On a robot's rod pivot, two taper roller bearings must be held on a 30 mm pin against a ground spacer, and this part does the pressing. It presses on the outer face of the second inner ring, which is flat from 32 to 44 mm in diameter and stands 1 mm beyond the end of the pin. The pin has one M8 thread on its axis, 16 mm deep, and the screw pulls with about 10 kN. A fixed cap covers the pivot: it leaves a room 52 mm across and 7.5 mm high above the ring's face, in which part and screw head must stay clear. It runs in grease. With four pivots to a robot, 1,600 are needed yearly.

The cap leaves little height, so this is a plain disc with a countersunk screw whose head sinks flush. At 6 mm thick it takes the countersink, 4.5 mm deep, with 1.5 mm of straight hole left below, and stays 1.5 mm clear of the cap.

The disc is 39 mm across. After its chamfer it presses on the ring from 32 to 38 mm, about 330 mm², so 10 kN gives 30 MPa. It also stays well inside the 52 mm room.

C45 is strong enough and cheap. The disc is turned, countersunk and parted off from bar in one clamping, so hole and rim run true to each other. The cone of the screw then centres it on the pin, and it needs no spigot.

The part in CadQuery (millimetres):

```python
"""Rod retainer."""

import cadquery as cq

EDGE = 0.5
CLEARANCE = {3: 3.4, 4: 4.5, 5: 5.5, 6: 6.6, 8: 9, 10: 11, 12: 13.5, 16: 17.5}

RETAINER_THICK = 6

result = (
    cq.Workplane("XY")
    .circle(39 / 2)
    .extrude(RETAINER_THICK)
    .faces("|Z")
    .edges()
    .chamfer(EDGE)
    .faces(">Z")
    .workplane(origin=(0, 0, RETAINER_THICK))
    .cskHole(CLEARANCE[8], 2.24 * 8, 90)  # ISO 10642
)
```
